Below the knee of a leg frame, a small hinge lets the thigh lean sideways against the shin. Needed: its middle member, fixed permanently to the top of the shin link. All positions are from the pin's axis.

- Pin: 5.02 mm, tight in this part; it turns in bushes on either side, whose faces are 13.4 mm apart.
- Shin link: hard steel, 5 mm thick, with a neck 13 mm wide. Its top edge is 6 mm below the axis. Its faces lie 1.9 mm toward the leg and 3.1 mm away from it.
- A flat plate swings with the thigh, its near face 5.5 mm from the axis on the leg's side. When its top has tipped 15 degrees away from the leg, this part must stop it. The other way it must swing 15 degrees freely.
- Loads: 100 N sideways, 200 mm above the axis, against that stop; or 22 N m fore and aft.
- 20 a year.

The part has to weld well and carry a stop, so I mill it from S355. At 20 a year, no shaped stock is worth having.

The barrel is 10 mm across and 13 mm long, which leaves 0.4 mm of end play between the bushes. The pin's hole is reamed to 5 mm after welding, since the heat would pull a finished hole out of true.

The link's neck butts in a rebate 6 mm below the axis. A cheek 1.9 mm thick laps the link's outer face down to 16 mm, so the weld has more than the butt to hold on to.

The stop is a heel on the leg's side, 2 to 7 mm above the axis. Its face is cut at 15 degrees, so the plate lands flat on it. The sideways load puts about 20.5 N m into the foot. At 13 × 6.9 mm its section modulus is 103 mm³, which gives 200 MPa against 355.

The part in FreeCAD (millimetres):

```python
"""Hinge knuckle."""

import math
import FreeCAD as App
import Part
from FreeCAD import Vector

SIDE_TILT = 15
THICK = 5
HINGE_Y, LUG_D = -1.9, 11
KNUCKLE_L, KNUCKLE_D, KNUCKLE_FOOT, KNUCKLE_CHEEK, KNUCKLE_HEEL, KNUCKLE_BLEND = 13, 10, 6, 16, 7, 2.6
HINGE_HOLE = 5


def polar(r, angle, about=Vector(0, 0, 0)):
    return about + Vector(r * math.cos(math.radians(angle)), r * math.sin(math.radians(angle)), 0)


KNUCKLE_STEP = -THICK - HINGE_Y  # where the link's outer face lies


def knuckle_outline():
    """Seen along the pin, with x toward the leg. The heel meets the round plate at full tilt."""
    r = KNUCKLE_D / 2
    tilt = math.radians(SIDE_TILT)
    heel = [Vector((LUG_D / 2 - z * math.sin(tilt)) / math.cos(tilt), z, 0) for z in (2, KNUCKLE_HEEL)]

    # the heel's back slopes toward the barrel at 140 degrees and ends where it first meets the round
    top = Vector(0, KNUCKLE_HEEL, 0)
    slope = polar(r, 140) - top
    back = top + slope * ((KNUCKLE_HEEL**2 - r**2) / slope.Length**2)

    # the blend touches the cheek's inner side and the barrel
    blend_x = -HINGE_Y + KNUCKLE_BLEND
    blend = Vector(blend_x, -math.sqrt((r + KNUCKLE_BLEND)**2 - blend_x**2), 0)
    blend_start = Vector(-HINGE_Y, blend.y, 0)
    blend_end = blend * (r / (r + KNUCKLE_BLEND))

    front, rear = Vector(r, 0, 0), Vector(-r, 0, 0)
    edges = Part.makePolygon([front, *heel, top, back]).Edges
    edges.append(Part.Arc(back, polar(r, 160), rear).toShape())
    edges += Part.makePolygon([
        rear,
        Vector(-r, -KNUCKLE_CHEEK, 0),
        Vector(-HINGE_Y, -KNUCKLE_CHEEK, 0),
        blend_start,
    ]).Edges
    edges.append(Part.Arc(blend_start, polar(KNUCKLE_BLEND, 150, blend), blend_end).toShape())
    edges.append(Part.Arc(blend_end, polar(r, -20), front).toShape())
    return Part.Face(Part.Wire(edges))


knuckle = knuckle_outline().extrude(Vector(0, 0, KNUCKLE_L))
# the link's neck butts in this rebate, and the cheek laps it down to where it widens
knuckle = knuckle.cut(Part.makeBox(KNUCKLE_D, KNUCKLE_CHEEK, KNUCKLE_L,
                                   Vector(KNUCKLE_STEP, -KNUCKLE_FOOT - KNUCKLE_CHEEK, 0)))
knuckle = knuckle.cut(Part.makeCylinder(HINGE_HOLE / 2, KNUCKLE_L + 2, Vector(0, 0, -1)))  # reamed after welding

result = knuckle
Part.show(result)
```
